Roof for the cage of a racing quadcopter, 2,000 a year. It braces two side plates and covers the electronics. Datum: craft centre, y aft, z up from the base plate.

- Side plates: inner faces at x ±16.6 mm.
- M2.5 screws come through them at y -1.8, z 20, and must fasten to this part. No spanner reaches inside.
- A second pair at y 21.3, z 15.5 passes through this part into an antenna mount, which is 30.6 mm wide and fits inside it.
- The camera turns about y -23.5, z 14 and its case sweeps 15 mm round that axis. Its lens reaches 24 mm, but at full tilt, 40 degrees up, it stays ahead of y -27.
- A button at x 1, y 3.8, z 14 must be reachable from above with a pin.
- Mass should be low.

The screws enter from the sides, so the roof needs flanges. It is cut by laser from 1.2 mm 5052-H32, which folds at a 1.2 mm radius without cracking.

The flat is 33.5 mm long and slopes 11 degrees, parallel to the line through both screw pairs. Its front edge passes 1 mm outside the sweep of the camera's case, and behind the lens. The flanges lie against the side plates. Clinch nuts in 4.2 mm holes take the front screws, since no loose nut could be held there. These nuts need 4.8 mm from the hole's centre to the sheet's edge. With the 4.4 mm that the ear has round its screw, the edge could bulge as they are pressed in, so the flange is 0.4 mm deeper below the nuts and tapers back toward the ear. Each flange runs on as an ear to the rear screw, with a plain 2.7 mm hole. The ears stand 30.8 mm apart inside, 0.1 mm a side more than the antenna mount.

A window 23 mm wide and 21 mm long opens over the button. Its rear edge is folded down 6 mm to stiffen the strip behind it, with a relief slot at each end of the fold. A lip of 3.6 mm would be too short to fold: only 1.2 mm of it would be straight, and it would slip into the 8 mm vee that suits this sheet and radius. At 6 mm, 3.6 mm is straight, and the lower edge stands at y 4.4, still behind the button's centre.

CAD program (CadQuery, mm):

```python
"""Top plate, drawn level. y = 0 is the roof's front edge and z = 0 its upper face; on the craft that edge lies at y -20.5, z 31,
and the roof slopes down aft from it. The window's rear edge is folded down into a lip."""

import cadquery as cq

M25_CLEAR = 2.7
POST_IN = 14
POST_T = 2.6
SIDE_IN = POST_IN + POST_T
SHEET_T, BEND_R = 1.2, 1.2
BEND = BEND_R + SHEET_T
ROOF_L = 33.5
ROOF_SCREWS, SCREW_DROP, EAR_R = (20.5, 44), 7.2, 4.4
FLANGE_NOSE, FLANGE_RAKE = 7, 6
WINDOW_HALF, WINDOW_FROM, WINDOW_TO, WINDOW_R = 11.5, 5.5, 26.5, 0.6
LIP_H, RELIEF_W, RELIEF_PAST = 6, 1.2, 0.2  # the lip is deep enough to fold in an 8 mm vee
CLINCH_HOLE, CLINCH_EDGE = 4.2, 4.8  # M2.5 self-clinching nut, and the least from its centre to the sheet's edge


def mirrored(half):
    """The corners of an outline that is symmetric about x = 0."""
    return half + [(-x, y) for x, y in reversed(half)]


def bend(length):
    """A quarter bend that starts at the origin, heads to +x and turns down; it runs along +y."""
    return (
        cq.Workplane("YZ")
        .moveTo(0, -SHEET_T)
        .rect(length, SHEET_T, centered=False)
        .revolve(90, (0, -BEND), (1, -BEND))
    )


def window(lip_end):
    """The roof's window, with a relief at each end of the lip, whose bend starts at lip_end."""
    lip_half, relief_end = WINDOW_HALF - RELIEF_W, WINDOW_TO + BEND + RELIEF_PAST + RELIEF_W / 2
    corners = mirrored([(WINDOW_HALF, WINDOW_FROM), (WINDOW_HALF, relief_end), (lip_half, relief_end), (lip_half, lip_end)])
    return (
        cq.Workplane("XY")
        .polyline(corners)
        .close()
        .extrude(-SHEET_T)
        .edges("|Z").edges("<Y").fillet(WINDOW_R)
        .edges("|Z").edges(">Y").fillet(0.55)
    )


def side_flange():
    """A side flange of the top plate, whose outer face lies at x = SIDE_IN."""
    end, low, nut_low = ROOF_SCREWS[1] + EAR_R, SCREW_DROP + EAR_R, SCREW_DROP + CLINCH_EDGE
    corners = [(0, -BEND), (0, -FLANGE_NOSE), (FLANGE_RAKE, -nut_low), (ROOF_SCREWS[0] + CLINCH_EDGE, -nut_low), (end, -low),
               (end, EAR_R - SCREW_DROP), (ROOF_L, -BEND)]
    middle = SIDE_IN - SHEET_T / 2
    return (
        cq.Workplane("YZ", origin=(SIDE_IN, 0, 0))
        .polyline(corners)
        .close()
        .moveTo(ROOF_SCREWS[0], -SCREW_DROP)
        .circle(CLINCH_HOLE / 2)
        .moveTo(ROOF_SCREWS[1], -SCREW_DROP)
        .circle(M25_CLEAR / 2)
        .extrude(-SHEET_T)
        .edges("|X").edges(cq.selectors.NearestToPointSelector((middle, 0, -FLANGE_NOSE))).fillet(1.5)
        .edges("|X").edges(cq.selectors.NearestToPointSelector((middle, FLANGE_RAKE, -nut_low))).fillet(2)
        .edges("|X").edges(">Y").fillet(EAR_R - 0.2)
    )


lip_half = WINDOW_HALF - RELIEF_W
roof = (
    cq.Workplane("XY")
    .center(0, ROOF_L / 2)
    .rect(2 * (SIDE_IN - BEND), ROOF_L)
    .extrude(-SHEET_T)
    .cut(window(WINDOW_TO + BEND))
)
side = bend(ROOF_L).translate((SIDE_IN - BEND, 0, 0)).union(side_flange())
lip_bend = (
    bend(2 * lip_half)
    .rotate((0, 0, 0), (0, 0, 1), -90)
    .translate((-lip_half, WINDOW_TO + BEND, 0))
)
lip = (
    cq.Workplane("XY", origin=(0, WINDOW_TO + SHEET_T / 2, -LIP_H))
    .box(2 * lip_half, SHEET_T, LIP_H - BEND, centered=(True, True, False))
)

result = roof.union(side).union(side.mirror("YZ")).union(lip_bend).union(lip)
```
